The knob locks a swivel by hand: 1.5 N m from the fingers should become about 900 N of push.

It screws horizontally into an aluminium block with an M8 thread, 22 deep from the block's outer face. Below the knob, the edge of the base plate stands 4 mm further out than that face, and its top is 15 below the screw's axis. The deck is 58 below the axis.

On the inner end, 18 mm inside the block's face when locked, the knob carries a separate pressure tip: 6 mm in diameter with a 3.9 mm spigot, 8 long, which is glued in. The knob turns by hand several times a day in a gritty tool room. We need 25 a year.

The fingers set the head and the push sets the stem. Both are turned in one piece from free-cutting steel, which wears better in an aluminium thread than aluminium would.

The head is 36 in diameter and 14 thick. At 18 mm radius 1.5 N m takes 83 N, shared by thumb and fingers. That radius reaches below the base plate's top, so the head must stay outside the plate's edge. A 25 mm stem leaves 7 mm to the block's face when locked, and 3 mm to the plate.

A smooth rim would miss the 1.5 N m: at a friction of 0.3, a firm pinch of 80 N between thumb and fingers turns only 2 x 0.3 x 80 x 18 = 864 N mm, or about 0.9 N m. The rim therefore has eight flutes, 2 deep, which are milled along it with a 12 mm cutter after turning; their edges are broken for the fingers. They lie in opposite pairs, one for the thumb and one for a finger.

Each flank of a flute climbs 2 over a width of 4, a slope of 0.5. With friction it holds (0.5 + 0.3) / (1 - 0.5 x 0.3) = 0.94 of the force that presses on it. If only half of the pinch bears on the flanks and the rest holds at 0.3, the mean is 0.62, and the pinch gives 2 x 80 x 0.62 = 99 N. At the flutes' bottom, 16 mm from the axis, 1.5 N m takes 94 N, so the same pinch reaches about 1.6 N m.

The stem has an M8 thread with a 3 mm relief of 6.2 diameter under the head. This neck sees 16 x 1,500 / (π x 6.2³) = 32 MPa in twist.

In the stem's end is a socket of 4 mm, 8.5 deep. The tip's shoulder therefore meets the end face before its spigot reaches the bottom, and the push goes through the shoulder.

CAD program (build123d, mm):

```python
"""Clamp knob. z is the screw's axis, horizontal in use; z = 0 is the head's inner face, 7 outside the block's face when locked, and the stem points to -z."""

from build123d import *

BRAKE_KNOB_D = 36
BRAKE_KNOB_T = 14
BRAKE_STEM = 25
BRAKE_M = 8
BRAKE_NECK = (6.2, 3)
BRAKE_FLUTE = (12, 2, 8)  # cutter's diameter, depth and number
BRAKE_SPIGOT = 4
BRAKE_SOCKET = 8
LEAD_IN = 0.5
UP = (0, 0, 1)
STANDING = (Align.CENTER, Align.CENTER, Align.MIN)


def seats(points, way=UP, frame=Location()):
    """A place at each point, with its z along way."""
    return [frame * Plane(origin=p, z_dir=way).location for p in points]


def boss(d, length, way=UP, points=((0, 0, 0),), mode=Mode.ADD):
    with Locations(*seats(points, way)):
        Cylinder(d / 2, length, align=STANDING, mode=mode)


def turned(*steps, mode=Mode.ADD):
    """Revolves a closed outline of (diameter, z) about Z."""
    with BuildSketch(Plane.XZ) as half:
        Polygon(*[(d / 2, z) for d, z in steps], align=None)
    revolve(half.sketch, Axis.Z, mode=mode)


def drill(d, depth, way=UP, points=((0, 0, 0),)):
    boss(d, depth, way, points, Mode.SUBTRACT)


neck, relief = BRAKE_NECK
flute, sink, count = BRAKE_FLUTE
with BuildPart() as knob:
    turned((0, -BRAKE_STEM), (neck, -BRAKE_STEM), (BRAKE_M, 0.9 - BRAKE_STEM), (BRAKE_M, -relief), (neck, -relief), (neck, 0), (BRAKE_KNOB_D - 3, 0), (BRAKE_KNOB_D, 1.5),
           (BRAKE_KNOB_D, BRAKE_KNOB_T - 1.5), (BRAKE_KNOB_D - 3, BRAKE_KNOB_T), (0, BRAKE_KNOB_T))
    drill(BRAKE_SPIGOT, BRAKE_SOCKET + LEAD_IN, UP, [(0, 0, -BRAKE_STEM)])
    with PolarLocations((BRAKE_KNOB_D + flute) / 2 - sink, count):  # finger flutes; break their edges
        Cylinder(flute / 2, BRAKE_KNOB_T, align=STANDING, mode=Mode.SUBTRACT)

result = knob.part
```
